- Two of these run along the sides of a lantern's carrying strap, one on each side. They make it comfortable to hold and help it bear a 100 N pull.
- Strap: brass, 16 mm wide, 1 mm thick. The part follows its outer face.
- That face, seen from the side, as corners (x to the rear, z above the table, corner radius), in mm: (-49.4, 155.2); (-46.1, 164.1, R25.5); (-33.0, 175.2, R6); (-58.5, 219, R38); (-43.5, 257, R24); (64.5, 235, R26); (66, 196.5, R25); (33.0, 175.2, R6); (46.1, 164.1, R25.5); (49.4, 155.2).
- Both ends also lie on the lid, a dome turned about x = 0. Its arc has 24.5 mm radius, centred at x = 24.5, z = 149. The strap's outer face is 1 mm above it.
- Rain and bare hands.
- 4,000 a year.

Strap and lid are brass, so a brass wire can be soldered to both and nickel plated with them. It is bent on formers to the given line, which has only arcs and straights.

The dome sets the diameter. A 3.5 mm wire beside the strap has its centre 9.75 mm from the middle. There the round dome has fallen away by 0.75 to 0.9 mm, and the strap's face is 1 mm above it, so the wire's 1.75 mm radius just rests on the lid with a thin gap for solder. A thicker wire would lift the strap off.

The same size gives the strength. The bare strap has a second moment of area of 16 × 1³/12 = 1.3 mm⁴; each wire adds π × 3.5⁴/64 = 7.4 mm⁴. The wires therefore do most of the work in bending, and the hand meets a round edge instead of 1 mm sheet.

CAD program (FreeCAD, mm):

```python
"""Handle edge."""

from math import cos, radians, sin, tan
import FreeCAD as App
import Part
from FreeCAD import Vector

PLATE = 1
DOME_X, DOME_Z, DOME_R = 24.5, 149, 24.5  # centre and outer radius of the dome's arc


def dome(slope, lift=0, half=0):
    """A point lift off the dome where it slopes so many degrees; with half, the corner of the tangents that far to each side."""
    r = (DOME_R + lift) / cos(radians(half))
    return DOME_X + r * sin(radians(slope)), DOME_Z + r * cos(radians(slope))


EDGE_WIRE_D = 3.5
FOOT = [dome(76, PLATE, 6), (*dome(55, PLATE, 15), DOME_R + PLATE), (*dome(18, PLATE, 22), 6)]
LOOP = [(-58.5, 219, 38), (-43.5, 257, 24), (64.5, 235, 26), (66, 196.5, 25)]
HANDLE = [(-x, *rest) for x, *rest in FOOT] + LOOP + FOOT[::-1]


def centre_line(path):
    """Straights through the corners of a section, and a tangent arc in each corner that has a radius."""
    points = [Vector(p[0], 0, p[1]) for p in path]
    edges = []
    last = points[0]
    for before, point, after, corner in zip(points, points[1:], points[2:], path[1:]):
        a, b = (point - before).normalize(), (after - point).normalize()
        radius = corner[2] if corner[2:] else 0
        turn = a.getAngle(b)
        lead = radius * tan(turn / 2)
        start, end = point - a * lead, point + b * lead
        edges.append(Part.LineSegment(last, start).toShape())
        if lead:
            middle = point + (b - a).normalize() * (radius / cos(turn / 2) - radius)
            edges.append(Part.Arc(start, middle, end).toShape())
        last = end
    edges.append(Part.LineSegment(last, points[-1]).toShape())
    return Part.Wire(edges)


path = HANDLE
d = EDGE_WIRE_D

line = centre_line(path)
first = line.Edges[0]
start = first.valueAt(first.FirstParameter)
normal = first.tangentAt(first.FirstParameter)

profile = Part.Wire(Part.Circle(start, normal, d / 2).toShape())
result = line.makePipeShell([profile], True, False)
Part.show(result)
```
